- A drone's legs splay outward and try to spread when it lands hard. This piece joins a left and a right leg, so that the plate above them isn't bent.
- It lies flat against the side of both leg fittings, on one 5 mm bolt at each.
- Bolt centres: 148 mm either side of the craft's centreline, level with each other.
- Pull between the bolts: up to 4.7 kN, the most the legs can pass on before they bend for good.
- Room: 15 mm above the line of the bolts and 30 mm below it.
- Outdoors, in chemical mist and wet grass.
- 120 a year.

This is a pure tension member, so a straight flat strip does the job. It is laser-cut from 3 mm 6061 sheet, its bolt holes are drilled, and it is anodised against the chemicals.

The holes are 296 mm apart and 5.1 mm in diameter, close on the 5 mm bolts so that the legs can't spread far before the tie takes load. The strip is 13 mm wide. At a hole, (13 − 5.1) × 3 = 23.7 mm² remains, and 4.7 kN gives 198 MPa there, against a yield of about 276. The rounded ends run 10 mm past the hole centres, two bolt diameters, so that a bolt doesn't tear out.

The part in build123d (millimetres):

```python
"""Leg tie. Takes the legs' spread on landing, so that it doesn't bend the plate above them.
Drawn lying down, about the point midway between the bolts: in the craft, X points up and Y runs across."""

import math
from build123d import *

def sin(degrees):
    return math.sin(math.radians(degrees))


LEG_Y = 135
LEG_SPLAY = 19
LEG_BOLT = 40
TIE_W, TIE_T, TIE_HOLE, TIE_END = 13, 3, 5.1, 10  # a tie joins each pair of legs across the craft, on the leg fittings' bolts


def holes(points, d):
    """Takes round holes out of the sketch in hand."""
    with Locations(*points):
        Circle(d / 2, mode=Mode.SUBTRACT)


TIE_Y = LEG_Y + LEG_BOLT * sin(LEG_SPLAY)
TIE_HOLES = [(0, side * TIE_Y) for side in (1, -1)]

with BuildPart() as part:
    with BuildSketch():
        SlotOverall(2 * (TIE_Y + TIE_END), TIE_W, rotation=90)
        holes(TIE_HOLES, TIE_HOLE)
    extrude(amount=TIE_T)

result = part.part
```
